- Guides the upright post of a hand-crank drive at the tip of a boom, so that a carer can set the hand height.
- Datum: the boom's axis where it meets the post's axis, square to it.
- Post: 30 mm square, moving 100 mm down and 50 mm up.
- Boom: 40 mm square tube, welded to the rear face.
- Two bought liners, 40 to 30 mm, push 30 mm into the ends. Each has a 4 mm flange and two opposite snap lugs, 9.8 mm across and 16 mm from the mouth.
- An index pin enters from the near side and a clamping knob from the far side, both at the datum's height. Their welded bosses have spigots of 20.8 and 12.8 mm.
- Worst load: 300 N down on a grip, 222 mm in front of the post and 163 mm to one side.
- One per trainer, 1,000 a year.

The liners are made for 40 mm square tube with a 2 mm wall, and the boom has the same width, so the sleeve is a piece of that tube in S235. It is sawn to 100 mm and drilled, then welded and coated.

The length comes from what has to fit inside. Two liners take 30 mm each and leave 40 mm in the middle. The 21 mm hole for the pin's boss lies there with 9.5 mm to spare on either side.

Length also sets the guiding force. The grip's load tilts the post forward with 300 N x 0.222 m = 67 N m and sideways with 300 N x 0.163 m = 49 N m. At right angles these add up to 83 N m. Over 108 mm between the liners' outer faces that is about 770 N at each mouth.

The pin's 21 mm hole and the knob's 13 mm hole face each other at mid-length. Four 10 mm holes, 16 mm from the ends in the same two walls, take the lugs. The rear face stays whole for the boom's weld.

The part in build123d (millimetres):

```python
"""Post sleeve. It stands on z = 0, with the datum at z = 50; -X is the near side and -Y the rear."""

import math
from collections import namedtuple
from build123d import *

def sin(degrees):
    return math.sin(math.radians(degrees))


def cos(degrees):
    return math.cos(math.radians(degrees))


DOWN = (Align.CENTER, Align.CENTER, Align.MAX)
TUBE_WALL = 2
TUBE_R = 4  # outer corner of welded tube
BOOM = 40
POST_SLEEVE_LENGTH = 100
LINER_LUG_AT = 16
LINER_LUG_HOLE = 10
Boss = namedtuple("Boss", "d high spigot thread pitch")
KNOB_BOSS = Boss(18, 12, 13, 8, 1.25)
PIN_BOSS = Boss(26, 23, 21, 16, 1.5)  # takes an M16 x 1.5 index plunger
Bore = namedtuple("Bore", "side at d sunk", defaults=(0,))
SIDES = {"+X": (1, 0, 0), "-X": (-1, 0, 0), "+Y": (0, 1, 0), "-Y": (0, -1, 0)}
Tube = namedtuple("Tube", "wide high length bores start end wall", defaults=((), 0, 0, TUBE_WALL))


def lug_holes(*places):
    return tuple(Bore(side, at, LINER_LUG_HOLE) for side in ("+X", "-X") for at in places)


POST_SLEEVE_TUBE = Tube(BOOM, BOOM, POST_SLEEVE_LENGTH, (  # on its far side a knob takes up the post's play, and holds it while the pin is out
    *lug_holes(LINER_LUG_AT, POST_SLEEVE_LENGTH - LINER_LUG_AT), Bore("-X", POST_SLEEVE_LENGTH / 2, PIN_BOSS.spigot), Bore("+X", POST_SLEEVE_LENGTH / 2, KNOB_BOSS.spigot)))


def seat(origin, z_dir, x_dir):
    return Plane(origin, x_dir=x_dir, z_dir=z_dir).location


def mouth(tube, hole):
    """The middle of a hole on the tube's outer face; z points out of the tube."""
    out = Vector(SIDES[hole.side])
    return seat((out.X * tube.wide / 2, out.Y * tube.high / 2, hole.at), out, (0, 0, 1))


tube = POST_SLEEVE_TUBE

with BuildPart() as piece:
    with BuildSketch(Plane.XY.offset(-tube.wide)):
        RectangleRounded(tube.wide, tube.high, TUBE_R)
        RectangleRounded(tube.wide - 2 * tube.wall, tube.high - 2 * tube.wall, TUBE_R - tube.wall, mode=Mode.SUBTRACT)
    extrude(amount=tube.length + 2 * tube.wide)
    split(bisect_by=Plane((0, 0, 0), z_dir=(-sin(tube.start), 0, cos(tube.start))), keep=Keep.TOP)
    split(bisect_by=Plane((0, 0, tube.length), z_dir=(-sin(tube.end), 0, cos(tube.end))), keep=Keep.BOTTOM)
    for hole in tube.bores:
        with Locations(mouth(tube, hole)):
            if hole.sunk:
                CounterSinkHole(hole.d / 2, hole.sunk / 2, 2 * tube.wall, 90)
            else:
                Cylinder(hole.d / 2, 2 * tube.wall, align=DOWN, mode=Mode.SUBTRACT)

result = piece.part
```
